One bracket carries a toy robot's face on its neck, and two more close the back of the head; the line needs 150,000 a year. At the neck, with the foot's underside on the neck axis as datum, a vertical M4 screw passes through the foot, a spring of 11.3 mm diameter presses up under it, and the face, 10 mm tall, bolts on with an M4 screw 10 mm up, its back 6.2 mm in front of the axis; a child's hand puts 10 N down on the face, 6.6 mm from the axis. At the back, each bracket is pinned through a 4.3 mm hole to one side of the head, and the two reach toward each other from outer faces 33 mm apart.

The foot sets the short leg. Its hole is 6.2 from the bend's outer face, and the leg is 12 long, so it reaches 5.8 past the axis and seats the spring's top coil in front and behind.

The hand's load bends the foot at its hole by 10 × 6.6 = 66 Nmm. In 0.8 strip, 10 wide with a 4.3 hole, that is 66/0.61 = 109 MPa. DC01 yields at 140 or more, so mild steel will do.

The long leg has a slot with centres 6.8 and 10 from the foot, which lets a child set the face up to 3.2 lower. At 14.8 long it ends just under the face's top edge, and at the back two of them leave a gap of 3.4.

It is cut and bent in a progressive die with round ends, tumbled, and nickel plated against rust, since hands touch it.

CAD program (CadQuery, mm):

```python
"""Head angle. The origin is the bend's outside corner: the long leg, upright at the neck, lies along +y, and the foot stands along +z.
The foot's underside is on y = 0, and the neck axis runs along y at z = 6.2."""

from math import cos, radians, sin, tan
import cadquery as cq

HOLE = 4.3  # ISO 273 fine clearance for M4
STRIP = 10
GAUGE = 0.8
BEND_R = 0.7
HEAD_ANGLE_SLOT = (6.8, 10)  # its end just shows under the face
HEAD_ANGLE_LONG = 14.8
HEAD_ANGLE_HOLE = 6.2
HEAD_ANGLE_SHORT = 12


def leg_outline(plane, start, length, slot):
    """A leg along +y with a round end, and a hole or a slot between two centres."""
    leg = (
        cq.Workplane(plane)
        .moveTo(-STRIP / 2, start)
        .lineTo(-STRIP / 2, length - STRIP / 2)
        .threePointArc((0, length), (STRIP / 2, length - STRIP / 2))
        .lineTo(STRIP / 2, start)
        .close()
        .moveTo(0, sum(slot) / 2)
    )
    if slot[0] == slot[1]:
        return leg.circle(HOLE / 2)
    return leg.slot2D(slot[1] - slot[0] + HOLE, HOLE, 90)


def setback(angle):
    """From a bend's outside corner to where its radius begins."""
    return (BEND_R + GAUGE) * tan(radians(angle / 2))


angle = 90
long = HEAD_ANGLE_LONG
slot = HEAD_ANGLE_SLOT
short = HEAD_ANGLE_SHORT
hole = (HEAD_ANGLE_HOLE, HEAD_ANGLE_HOLE)

corner = setback(angle)
short_leg = cq.Plane(origin=(0, 0, 0), xDir=(-1, 0, 0), normal=(0, sin(radians(angle)), cos(radians(angle))))
bend = (
    cq.Workplane("XZ", origin=(0, corner, 0))
    .moveTo(0, GAUGE / 2)
    .rect(STRIP, GAUGE)
    .revolve(angle, (0, BEND_R + GAUGE, 0), (-1, BEND_R + GAUGE, 0))
)
tab = (
    leg_outline(cq.Plane.XY(), corner, long, slot)
    .extrude(GAUGE)
    .union(bend)
    .union(leg_outline(short_leg, corner, short, hole).extrude(GAUGE))
)

result = tab
```
